One turn of this cam releases one plate from a stack: it raises a lifter, then opens two pawls. Datum: the shaft's axis, with the shaft collar's face at Z = 0.

- Shaft: 14 mm, behind an 18 mm collar. A 3 mm cross pin at Z = 26 drives the cam.
- Lifter roller: steel, 13 mm in diameter, Z = 1.5 to 6.5, directly above the axis. Its centre rests 20 mm up, rises by 34.5 mm under 50 N, and dwells there.
- Pawl roller: same size, Z = 16 to 21. Its centre rests 18 mm up and rises by 4.7 mm toward one end of that dwell.
- A flat plate passes 11.3 mm from the axis between Z = 23 and 27. The floor is 51 mm below the axis.
- Motor: 30 rpm in both directions, 1.8 N m rated, 3.5 N m stalled.
- No lubricant; plates are open nearby.
- 300 are needed each year.

Steel rollers have to run on it dry, so the cam is acetal. Both lobes and the bore are milled in one set-up, which keeps their timing true.

The large lobe is a circle of 32 mm radius, 18.5 mm off the axis and cut back to 48 mm from it. Its lowest point is at 13.5 mm, so the lift is 34.5 mm, and the cut-back part is the dwell. Its corners are rounded to 12 mm. The steepest lift is 20.6 mm per radian: 50 N x 20.6 mm = 1.0 N m, well under 1.8 N m.

The small lobe rises from 11.5 to 16.2 mm, and its nose stands 20 degrees from the middle of the dwell. It ends at Z = 22, before the plate.

From there a 20 mm hub runs to Z = 30 and clears the plate by 1.3 mm. Stalled, the pin presses on its two 3 mm walls with 3,500 / 17 = 206 N each, or 23 MPa, which acetal bears.

CAD program (CadQuery, mm):

```python
"""Cam. On the camshaft's axis, with Z counted from the shaft's motor end: the collar's face is at Z = 22 here, and -Y is up while the lifter rests. The eccentric raises the lifter and dwells at the top. The small lobe opens the pawls late in the dwell: one way round a plate comes down, the other way it goes up."""

import math
import cadquery as cq

PIN_D = 3
CAM_R = 32
CAM_THROW = 18.5
CAM_DWELL = 48
LATCH_BASE, LATCH_NOSE, LATCH_THROW, LATCH_LAG = 11.5, 5.5, 10.7, 20
LIFT_LOBE_Y, LATCH_LOBE_Y, HUB_Y, HUB_END, HUB_D = -12, -4, 10, 18, 20
CAM_SEAT = 14
JOURNAL_L = 5
MOTOR_WALL_Y = -29

SHAFT_START = MOTOR_WALL_Y - JOURNAL_L
CAM_PIN_Z = (HUB_Y + HUB_END) / 2 - SHAFT_START

lift_plane = cq.Workplane("XY", origin=(0, 0, LIFT_LOBE_Y - SHAFT_START))
dwell = lift_plane.circle(CAM_DWELL).extrude(LATCH_LOBE_Y - LIFT_LOBE_Y)
lift_lobe = (
    lift_plane.moveTo(0, CAM_THROW)
    .circle(CAM_R)
    .extrude(LATCH_LOBE_Y - LIFT_LOBE_Y)
    .intersect(dwell)
    .edges("|Z")
    .edges(">Y")
    .fillet(12)
)

flank = math.acos((LATCH_BASE - LATCH_NOSE) / LATCH_THROW)
c, s = math.cos(flank), math.sin(flank)
latch_lobe = (
    cq.Workplane("XY", origin=(0, 0, LATCH_LOBE_Y - SHAFT_START))
    .moveTo(LATCH_BASE * c, -LATCH_BASE * s)
    .lineTo(LATCH_THROW + LATCH_NOSE * c, -LATCH_NOSE * s)
    .threePointArc((LATCH_THROW + LATCH_NOSE, 0), (LATCH_THROW + LATCH_NOSE * c, LATCH_NOSE * s))
    .lineTo(LATCH_BASE * c, LATCH_BASE * s)
    .threePointArc((-LATCH_BASE, 0), (LATCH_BASE * c, -LATCH_BASE * s))
    .close()
    .extrude(HUB_Y - LATCH_LOBE_Y)
    .rotate((0, 0, 0), (0, 0, 1), 90 - LATCH_LAG)
)

hub = (
    cq.Workplane("XY", origin=(0, 0, HUB_Y - SHAFT_START))
    .circle(HUB_D / 2)
    .extrude(HUB_END - HUB_Y)
)
pin_hole = (
    cq.Workplane("YZ", origin=(0, 0, CAM_PIN_Z))
    .circle(PIN_D / 2)
    .extrude(HUB_D, both=True)
)

cam = (
    lift_lobe.union(latch_lobe)
    .union(hub)
    .faces(">Z")
    .workplane(origin=(0, 0, 0))
    .hole(CAM_SEAT)
    .faces("<Z")
    .edges(cq.selectors.RadiusNthSelector(0))
    .chamfer(0.6)
    .cut(pin_hole)
)

result = cam
```
